A spray lance screws into the end of a driven sleeve and turns with it in either direction. Turned the wrong way, it would unscrew. A piece over the joint must lock the two together.

Datum: the plane where lance and sleeve meet.

- Sleeve: 16.97 mm across for 13 mm behind the datum, then a 26 mm flange.
- Lance: 16.97 mm across, plain for more than 100 mm ahead.
- Nothing else comes within 45 mm of the axis.
- Torque: 0.5 N m running, 1.1 N m peak, in both directions.
- It must leave no marks, and must open with one ordinary key so that the lance can be changed.
- Coating mist and wash-down.
- Quantity: 60 a year.

A key or cross pin would tie the lance to one angle, but a thread stops where it stops. A slit collar grips at any angle, so I use one ring over both parts.

It is 36 mm across and 28.5 mm long. Set 0.5 mm clear of the flange, it covers 12.5 mm of the sleeve and 16 mm of the lance. The 17.0 mm bore slides on with 0.03 mm of play. One slit, 1 mm wide, lets it close.

An M5 screw crosses the slit 12.7 mm from the axis, which leaves 1.45 mm of metal between its hole and the bore. Its head sits in a 9 mm counterbore. The wall is thick, so part of the screw's force only bends the ring. If 2 kN remains, friction holds about 0.15 × 2 × 2000 × 0.0085 = 5 N m, roughly half on each part. That is twice the peak, and should be tested.

Stainless steel 303 is turned and bored, then drilled and slit.

The part in CadQuery (millimetres):

```python
"""Collar. z runs forward from its rear face; the slit lies along x and the screw comes from +y."""

import cadquery as cq

CLEAR = {2.5: 2.9, 3: 3.4, 4: 4.5, 5: 5.5}  # clearance holes
LANCE_D = 17
COLLAR_D = 36
COLLAR_L = 28.5
COLLAR_SLIT = 1
COLLAR_SCREW_R = 12.7
COLLAR_BORE, COLLAR_SEAT = 9, 5  # for the screw's head, which bears so far above the slit


def turned(*profile):
    """Revolves a half section, given as (diameter, z) corners, about z."""
    return (
        cq.Workplane("XZ")
        .polyline([(d / 2, z) for d, z in profile])
        .close()
        .revolve(360, (0, 0, 0), (0, 1, 0))
    )


def hole(y, d, depth):
    """A plain hole on the screw's axis that enters at y and runs along +y, or -y if depth is negative."""
    return (
        cq.Workplane("XZ", origin=(COLLAR_SCREW_R, y, COLLAR_L / 2))
        .circle(d / 2)
        .extrude(-depth)
    )


collar = turned(
    (LANCE_D + 1, 0),
    (COLLAR_D - 2, 0),
    (COLLAR_D, 1),
    (COLLAR_D, COLLAR_L - 4),
    (COLLAR_D - 5, COLLAR_L),
    (LANCE_D + 2, COLLAR_L),
    (LANCE_D, COLLAR_L - 1),
    (LANCE_D, 0.5),
)
slit = cq.Workplane("XY").box(COLLAR_D, COLLAR_SLIT, COLLAR_L, centered=(False, True, False))

result = (
    collar.cut(slit)
    .cut(hole(COLLAR_SEAT, COLLAR_BORE, COLLAR_D / 2))
    .cut(hole(0, CLEAR[5], COLLAR_SEAT))
    .cut(hole(0, 5, -COLLAR_D / 2))
)
```
